- Links a large emergency-stop key to a small switch. A push on the key from above or behind, anywhere on it, must work the switch.
- Datum: the hinge axis, which runs left to right. Rear is toward the user.
- A fixed bracket, 72 mm across its outer faces, holds two shoulder screws on the axis and two more 53 mm straight below. Their shoulders are 5.5 mm across and 4 mm long.
- The switch's plunger tip lies 26.5 mm behind and 53 mm below the axis, on the centreline. It moves 3.5 mm forward and its contacts open at 1.5 mm. It may take neither side load nor a hard blow.
- The key is fixed by four 3.5 mm tapping screws at x ±15, 49.5 and 66.5 mm below the axis.
- Hand force up to 100 N.
- 2,000 a year, indoors.

With the hinge above and ahead of the key, a push down and a push forward both turn the lever the same way. I make it a stirrup round the bracket: a 26 mm high web that carries the key and lies on the plunger, and an arm up each side to the hinge.

The plunger must not end the travel. Slots round the lower screws stop the lever after 2.5 mm, past the 1.5 mm where the contacts open and short of the 3.5 mm where the switch bottoms. Those screws sit at the plunger's height, so a hard push goes straight into the bracket. Over 53 mm the swing is only 2.7°, so the web stays almost square to the plunger. But the plunger's tip lies 26.5 mm behind the axis, so the web also slides 1.25 mm down across it. Dry, at a friction of 0.2, that loads the plunger sideways with a fifth of its spring force. The tip must be greased at assembly, which about halves this; a little side load remains.

Steel sheet 3 mm thick leaves 1 mm of the 4 mm shoulders free. I split it, 0.5 mm on each side of an arm, to absorb the scatter of the bends. Laser cutting and two folds make the part; zinc plating finishes it.

The part in build123d (millimetres):

```python
"""Stop lever. A stirrup round the bracket: its web carries the key, and lies on the switch's plunger.

The hinge axis runs along x at y = 158, z = 455; y points to the rear, and z up.
"""

from build123d import *

CLEAR = {3: 3.4, 3.5: 4, 4: 4.5, 4.2: 4.6, 5: 5.5, 6: 6.6, 8: 9}  # clearance holes
STOP_Y = 177
STOP_Z = 402
STOP_BEZEL_T = 4
STOP_STROKE = 3.5
STOP_SHEET = 3
STOP_BRACKET_W = 72
LEVER_HINGE_Y, LEVER_ARM, LEVER_TRAVEL, LEVER_ARM_W, LEVER_Z, LEVER_H = 158, 53, 2.5, 14, 397, 26  # slots end its travel before the switch's stroke ends
LEVER_Y, LEVER_HINGE_Z = STOP_Y + STOP_BEZEL_T + STOP_STROKE, STOP_Z + LEVER_ARM
LEVER_SHOULDER_D, LEVER_SHOULDER_L, LEVER_PLAY = 5.5, 4, 0.25  # shoulder screws, DIN 923 M4
LEVER_END_PLAY = (LEVER_SHOULDER_L - STOP_SHEET) / 2  # each arm stands midway between the bracket and its screws' heads
KEY_PITCH = (30, 17)
SHEET, BEND_R = 2, 2
UP = (0, 0, 1)
RIGHT = (1, 0, 0)
REAR = (0, 1, 0)
BASED = (Align.CENTER, Align.CENTER, Align.MIN)


def at(point, way=UP):
    """A place at the point, with its z along the way."""
    return Plane(point, x_dir=REAR if abs(way[0]) > 0.9 else RIGHT, z_dir=way).location


def corners(centre, pitch):
    return [(centre[0] + i * pitch[0] / 2, centre[1] + k * pitch[1] / 2) for i in (-1, 1) for k in (-1, 1)]


def bores(places, d, depth):
    with Locations(*places):
        Cylinder(d / 2, depth, align=BASED, mode=Mode.SUBTRACT)


def folded(plane, points, t=SHEET, r=BEND_R):
    """The section of a sheet folded along a line through its middle."""
    line = [Vector(*p) for p in points]
    sides = [Vector(a.Y - b.Y, b.X - a.X).normalized() * (t / 2) for a, b in zip(line, line[1:])]
    shifts = [sides[0], *((a + b) / (1 + a.normalized().dot(b.normalized())) for a, b in zip(sides, sides[1:])), sides[-1]]
    with BuildSketch(plane) as section:
        with BuildLine():
            Polyline(*(p + s for p, s in zip(line, shifts)), *(p - s for p, s in zip(line[::-1], shifts[::-1])), close=True)
        make_face()
        for k in range(1, len(line) - 1):
            inward = 1 if sides[k - 1].cross(sides[k]).Z > 0 else -1
            fillet(section.vertices().sort_by_distance(line[k] + shifts[k] * inward)[0], r)
            fillet(section.vertices().sort_by_distance(line[k] - shifts[k] * inward)[0], r + t)
    return section.sketch


KEY_SCREWS = corners((0, LEVER_Z), KEY_PITCH)

t = STOP_SHEET
x, y, front = (STOP_BRACKET_W + t) / 2 + LEVER_END_PLAY, LEVER_Y + t / 2, LEVER_HINGE_Y - LEVER_ARM_W / 2
with BuildPart() as lever:
    extrude(folded(Plane.XY.offset(LEVER_Z), [(-x, front), (-x, y), (x, y), (x, front)], t, t), amount=LEVER_H / 2, both=True)
    with BuildSketch(Plane.YZ.offset(-x), Plane.YZ.offset(x)):
        with Locations((LEVER_HINGE_Y, LEVER_HINGE_Z)):
            Circle(LEVER_ARM_W / 2)
            Rectangle(LEVER_ARM_W, LEVER_ARM, align=(Align.CENTER, Align.MAX))
    extrude(amount=t / 2, both=True)
    with BuildSketch(Plane.YZ):
        with Locations((LEVER_HINGE_Y, LEVER_HINGE_Z)):
            Circle((LEVER_SHOULDER_D + LEVER_PLAY) / 2)
        with Locations((LEVER_HINGE_Y + LEVER_TRAVEL / 2, STOP_Z)):
            SlotOverall(LEVER_SHOULDER_D + LEVER_TRAVEL, LEVER_SHOULDER_D + LEVER_PLAY)
    extrude(amount=x + t, both=True, mode=Mode.SUBTRACT)
    bores([at((x, LEVER_Y, z), REAR) for x, z in KEY_SCREWS], CLEAR[3.5], t)

result = lever.part
```
